- Joins a small circuit board to one coil pin of a plug-in relay. It carries under 30 mA at 24 V DC.
- Datum: the relay pin's axis, at the lower end of its contact leaves. x runs toward the relay's coil end, z up, y in from the base's closed side.
- Contact leaves, 1.6 wide: welded on at x 0, z 0 to 2.4, on a face at y 1.6.
- Support: a plastic floor at y 0.8.
- Board: y 3.4 to 4.2, with a 1.5 hole at x -2.92, z -0.7, soldered from the y 4.2 side. A cover follows at y 5.4.
- Other live bars: below z -3.8, and beyond a line that leans from x 1.3 at z -3.8 to x 2.6 at z -0.4 and then runs straight up.
- Plugging in a relay pushes it down with about 2 N.
- Yearly need: 500,000.

With so little current, strength and joining set the sizes. The floor at 0.8 and the weld face at 1.6 call for 0.8 strip lying flat. A bent wire would need flattening for the weld. I use copper ETP, tinned, since it solders well. It is harder to spot-weld, because it conducts the heat away, so the weld needs a tungsten or molybdenum electrode on the copper and a short, strong pulse.

The web is a small L, 2.2 wide, so the 1.6 leaves have a margin at each side. It runs up behind the leaves to z 2.4 and sideways toward the hole, and stays 2 mm clear of the bar below.

At its end a pin 1.0 wide folds up with a 0.65 inside radius. Its 0.8 x 1.0 section is 1.28 across the corners and passes the 1.5 hole. It ends at y 5.1, which is 0.9 through the board for the solder and 0.3 short of the cover. One blank and one bend make it an easy part for a progressive die.

The part in OpenSCAD (millimetres):

```openscad
// Coil link. The brief's datum lies at x = PIN_X (17.12), z = LAP_Z (46.4) here; y is the same.

$fn = 96;

WALL = 0.8;
PIN_X = -4.3 + 5.04 + 5.04 + 11.34;
BAR_T = 0.8;
BAR_W = 2.2;
BAR_R = 0.65;
CORNER = 0.4;
BAR_TOP = WALL + BAR_T;
BEND_OUT = BAR_R + BAR_T / 2;
SOLDER_PIN = [14.2, 45.7];  // x, z
PIN_W = 1;
PIN_END = 5.1;
LAP_Z = 46.4;
LAP = 2.4;

function arc(centre, r, from, to) =
    let (steps = $fn / 4)
    [for (i = [0:steps])
        let (a = from + (to - from) * i / steps)
        centre + r * [cos(a), sin(a)]];

// A strip that comes in along x and turns up along y, its centre lines
// crossing at the origin; radius is that inside its bend.
module band(along, up, width, radius) {
    centre = [-radius - width / 2, radius + width / 2];
    polygon(concat(
        [[-along, -width / 2]],
        arc(centre, radius + width, -90, 0),
        [[width / 2, up], [-width / 2, up]],
        arc(centre, radius, 0, -90),
        [[-along, width / 2]]
    ));
}

// The bar's flat part
module web() {
    translate([PIN_X, BAR_TOP, SOLDER_PIN[1]])
        rotate([90, 0, 0])
            linear_extrude(height = BAR_T)
                band(PIN_X - SOLDER_PIN[0] - BEND_OUT, LAP_Z + LAP - SOLDER_PIN[1], BAR_W, CORNER);
}

// The solder pin, bent off the web
module flap() {
    y = WALL + BAR_T / 2;
    translate([SOLDER_PIN[0], y, SOLDER_PIN[1]])
        mirror([1, 0, 0])
            linear_extrude(height = PIN_W, center = true)
                band(BEND_OUT + BAR_R, PIN_END - y, BAR_T, BAR_R);
}

union() {
    web();
    flap();
}
```
